This plate closes the top of a welded pedestal and carries the robot's main beam. Measure along the beam from the first pair of beam bolts.

- Below: two upright cheeks, 7.9 mm thick and 160 mm over their outsides. Their straight top edges run from -48 to 1,648 mm.
- Above: five pads under the beam, each 63.5 mm long and 130 mm wide, at 0, 350, 740, 1,150 and 1,540 mm.
- Through each pad pass two M16 x 35 bolts, 80 mm apart across the beam. They pass 15.5 mm of beam and pad first, and can only be turned from above.
- Two 10 mm dowels on the centreline, at -16 and 1,556 mm, locate the beam.

Worst load: about 2 kN m of twist about the beam, and 2.8 kN standing 1,030 mm beyond the last bolts. Indoor use. We need 300 a year.

The bolts are turned from above, so the plate has to be their nut. I take 19 mm S235 plate, which welds to the cheeks. Grinding after welding leaves 18.5 mm, more than one diameter of M16 thread. If one bolt took the whole twist, about the pad's far edge, it would pull 2,000/0.105 = 19 kN, which an M16 carries.

The plate is 194 mm wide. That leaves a 17 mm ledge outside each cheek for the fillet weld. It is 1,693 mm long, from -70 to 1,623 mm.

Four openings of 170 x 100 mm between the bolt pairs take out about 9 kg. They stay inside the cheeks and at least 45 mm from any bolt's centre.

Plasma cutting gives the outline and openings. Grinding, tapping and reaming wait until the pedestal is welded, because the weld's heat would move a finished face. The dowel holes are reamed 0.03 mm under size to grip their pins.

The part in build123d (millimetres):

```python
"""Top plate.

x runs along the beam from a point 100 mm past the first pair of beam bolts, so the brief's places are 100 mm more than x here. y = 0 is the centreline, and z goes up from the plate's underside.
"""

import math
from dataclasses import dataclass
from functools import cache
from build123d import *

PLATE_19 = 19.05
PITCH = {3: 0.5, 4: 0.7, 5: 0.8, 6: 1, 8: 1.25, 10: 1.5, 12: 1.75, 16: 2}
CAP, BUTTON, SUNK = "ISO4762", "ISO7380", "ISO10642"
HEADS = {CAP: {3: (5.5, 3), 4: (7, 4), 5: (8.5, 5), 6: (10, 6), 8: (13, 8), 10: (16, 10), 16: (24, 16)},
         BUTTON: {3: (5.7, 1.65), 4: (7.6, 2.2), 5: (9.5, 2.75), 6: (10.5, 3.3), 8: (14, 4.4), 10: (17.5, 5.5)},
         SUNK: {6: (13.44, 3.72)}}
LEAD_IN = 0.5
FACING = 0.5
DOWEL_D = 10
DOWEL_FIT = 0.03
BEAM_W = 203.2
BEAM_H = 152.4
BEAM_WALL = 9.525
PAD_T = 6
BEAM_Z, BEAM_Y = 353, PAD_T + BEAM_W / 2
BEAM_TOP = BEAM_Z + BEAM_H
FACED_19 = PLATE_19 - FACING
SEAT_Z = BEAM_Z - PAD_T - FACED_19
TOP_PLATE_X, TOP_PLATE_W = (-170, 1523), 194
BEAM_BOLT_X = (-100, 250, 640, 1050, 1440)
BEAM_BOLT_ROW = 40
SOLE_DOWEL_AT = 16
WAYS = {"+x": (1, 0, 0), "-x": (-1, 0, 0), "+y": (0, 1, 0), "-y": (0, -1, 0), "+z": (0, 0, 1), "-z": (0, 0, -1)}
LOW = (Align.CENTER, Align.CENTER, Align.MIN)
HIGH = (Align.CENTER, Align.CENTER, Align.MAX)


def place(origin, z="+z", x=None):
    """A piece's origin, and the ways that its own z and x point."""
    return Location(Plane(origin, x_dir=WAYS[x or ("+y" if z[1] == "x" else "+x")], z_dir=WAYS[z]))


def facing(way, level, points):
    """Places on the plane at `level` that looks that way; points give the other two coordinates."""
    k = "xyz".index(way[1])
    return [place((*p[:k], level, *p[k:]), way) for p in points]


TOP_PLATE = place((0, BEAM_Y, SEAT_Z))
BEAM_DOWELS = facing("+z", BEAM_Z - PAD_T, [(BEAM_BOLT_X[0] - SOLE_DOWEL_AT, BEAM_Y), (BEAM_BOLT_X[-1] + SOLE_DOWEL_AT, BEAM_Y)])
ACCESS_HOLES = facing("+z", BEAM_TOP, [(x, BEAM_Y + side * BEAM_BOLT_ROW) for x in BEAM_BOLT_X for side in (-1, 1)])


@dataclass(frozen=True)
class Screws:
    """Screws of one size. A seat lies under a head and looks away from the shank; grip is what the screw passes before its thread."""
    name: str
    standard: str
    d: int
    length: int
    grip: float
    seats: list

    def placed(self):
        return [seat * make_screw(self.standard, self.d, self.length) for seat in self.seats]


BEAM_BOLTS = Screws("Beam bolt", CAP, 16, 35, BEAM_WALL + PAD_T, [hole * Pos(0, 0, BEAM_WALL - BEAM_H) for hole in ACCESS_HOLES])


def bore(seats, own, d, start, end):
    """Holes of diameter d from `start` to `end` below each seat, in the piece that stands at `own`."""
    with Locations(*(own.inverse() * seat * Pos(0, 0, -start) for seat in seats)):
        Cylinder(d / 2, end - start, align=HIGH, mode=Mode.SUBTRACT)


def thread(seats, own, d, start, depth):
    """Blind tapped holes; the drill goes three pitches deeper than the thread."""
    bore(seats, own, d, start, start + depth)
    bore(seats, own, round(d - PITCH[d] + 0.01, 1), start, start + depth + 3 * PITCH[d])


def tapped(screws, own, through=None):
    """The screws' tapped holes: blind, or through a wall of that thickness."""
    if through:
        bore(screws.seats, own, screws.d, screws.grip - 0.5, screws.grip + through + 0.5)
    else:
        thread(screws.seats, own, screws.d, screws.grip, math.ceil(screws.length - screws.grip + 1.5 * PITCH[screws.d]))


def pilot(seats, own, d, depth, below=False):
    """A bore that locates something, with its lead-in: above each seat, or below it."""
    with Locations(*(own.inverse() * seat * Rot(180 * below, 0, 0) for seat in seats)):
        Cylinder(d / 2, depth, align=LOW, mode=Mode.SUBTRACT)
        Cone(d / 2 + LEAD_IN, d / 2, LEAD_IN, align=LOW, mode=Mode.SUBTRACT)


def outline(corners, plane=Plane.XY):
    """A polygon; a third number rounds that corner."""
    with BuildSketch(plane) as sketch:
        Polygon(*(c[:2] for c in corners), align=None)
        for x, y, radius in (c for c in corners if len(c) == 3):
            fillet(sketch.vertices().sort_by_distance((x, y, 0))[0], radius)
    return sketch.sketch


def rectangle(xs, ys, radius=0, plane=Plane.XY):
    return outline([(x, y, radius)[:3 if radius else 2] for x, y in ((xs[0], ys[0]), (xs[1], ys[0]), (xs[1], ys[1]), (xs[0], ys[1]))], plane)


def turned(profile):
    """Half a section, as (radius, z), to revolve about z."""
    return outline(profile, Plane.XZ)


Z = (0, 0, 1)


@cache
def make_screw(standard, d, length):
    head, high = HEADS[standard][d]
    r, key = d / 2, {CAP: 0.8, BUTTON: 0.6, SUNK: 0.66}[standard] * d
    tip = [(0, -length), (r - 0.1 * d, -length), (r, 0.1 * d - length)]
    top = {CAP: [(r, 0), (head / 2, 0), (head / 2, 0.9 * high), (0.45 * head, high), (0, high)],
           BUTTON: [(r, 0), (head / 2, 0), (head / 2, 0.2 * high), (0.4 * head, 0.68 * high), (0.25 * head, high), (0, high)],
           SUNK: [(r, -high), (head / 2, 0), (0, 0)]}[standard]
    with BuildPart() as screw:
        revolve(turned(tip + top), Axis.Z)
        with BuildSketch(Plane.XY.offset(top[-1][1])):
            RegularPolygon(key / 2, 6, major_radius=False)
        extrude(amount=-0.55 * high, mode=Mode.SUBTRACT)
    return screw.part


with BuildPart() as plate:
    extrude(rectangle(TOP_PLATE_X, (-TOP_PLATE_W / 2, TOP_PLATE_W / 2), 5), FACED_19, Z)
    with BuildSketch():
        with Locations((110, 0), (385, 0), (770, 0), (1200, 0)):
            RectangleRounded(170, 100, 30)
    extrude(amount=FACED_19, mode=Mode.SUBTRACT)
    tapped(BEAM_BOLTS, TOP_PLATE, FACED_19)
    pilot(BEAM_DOWELS, TOP_PLATE, DOWEL_D - DOWEL_FIT, FACED_19, below=True)

result = plate.part
```
